- Carries one side of a rolling lid on a table dish, and comes out with a common hand tool so that the lid can be polished.
- Datum: outer end face of a fixed sleeve, z = 0, with z pointing inward.
- Sleeve: 6 mm outside, 12 mm long; 3.4 mm clear bore to z = 6, then M3 x 0.5 to its end.
- Lid's eye: 2.5 mm bore from z = 12.25 to 17.3. It turns on this part, which must not turn with it or stand out beyond it into the food space.
- Outside the sleeve there is 10 mm of room for a head; beyond that the side is open, for the tool and for drawing the part out. The rim's top face lies 4.5 mm below the axis.
- Load: 13 N across the axis, anywhere along the eye.
- Silver look; the plating must not spoil the fit of the tool.
- 40,000 a year.

If the lid could turn the pin, it would unscrew itself. So the pin tightens on its head against the sleeve, and the eye runs on a plain nose beyond the thread.

The nose is 2.35 mm, 0.15 mm under the bore, and thin enough to pass through the M3 thread. It stands 4.5 mm out of the sleeve and ends 0.8 mm short of the eye's inner end. With all 13 N at the end of its full diameter, 4.5 mm from the root, bending is 13 × 4.5 / 1.27 = 46 MPa, which brass bears easily.

The head is 8 mm across and 3.2 mm thick, so it clears the rim's level by 0.5 mm. Its hexagon socket takes a 2 mm key and is broached to 2.05 mm to leave room for the silver.

It is turned and threaded from free-cutting brass; a second chucking faces, drills and broaches the head.

The part in CadQuery (millimetres):

```python
"""Pin. z = 0 is the underside of the head; the nose points to +z."""

import cadquery as cq

SLEEVE_L = 12
HEAD_D, HEAD_L, HEAD_EDGE = 8, 3.2, 0.6
SOCKET_AF, SOCKET_L, PILOT_D, PILOT_L = 2.05, 1.6, 2.1, 1.9  # ISO 4762 socket for an ISO 2936 key of 2 mm, with room for the silver
THREAD = 3
BORE = 2.5
PLAY = 0.15
NOSE_L = 4.5
LEAD = 0.4
SHANK_L, NOSE_D = SLEEVE_L - LEAD, BORE - PLAY

pin = (
    cq.Workplane("XY", origin=(0, 0, -HEAD_L))
    .circle(HEAD_D / 2)
    .extrude(HEAD_L)
    .edges("%CIRCLE")
    .fillet(HEAD_EDGE)
    .faces(">Z")
    .workplane()
    .circle(THREAD / 2)
    .extrude(SHANK_L)
    .faces(">Z")
    .chamfer((THREAD - NOSE_D) / 2)
    .faces(">Z")
    .workplane()
    .circle(NOSE_D / 2)
    .extrude(SLEEVE_L + NOSE_L - SHANK_L)
    .faces(">Z")
    .chamfer(LEAD)
)

socket = (
    cq.Workplane("XY", origin=(0, 0, -HEAD_L))
    .polygon(6, SOCKET_AF, circumscribed=True)
    .extrude(SOCKET_L)
    .rotate((0, 0, 0), (0, 0, 1), 30)
)
pilot = (
    cq.Workplane("XZ", origin=(0, 0, -HEAD_L))
    .polyline([(0, 0), (PILOT_D / 2, 0), (PILOT_D / 2, PILOT_L), (0, PILOT_L + 0.3 * PILOT_D)])
    .close()
    .revolve(360, (0, 0, 0), (0, 1, 0))
)

result = pin.cut(socket).cut(pilot)
```
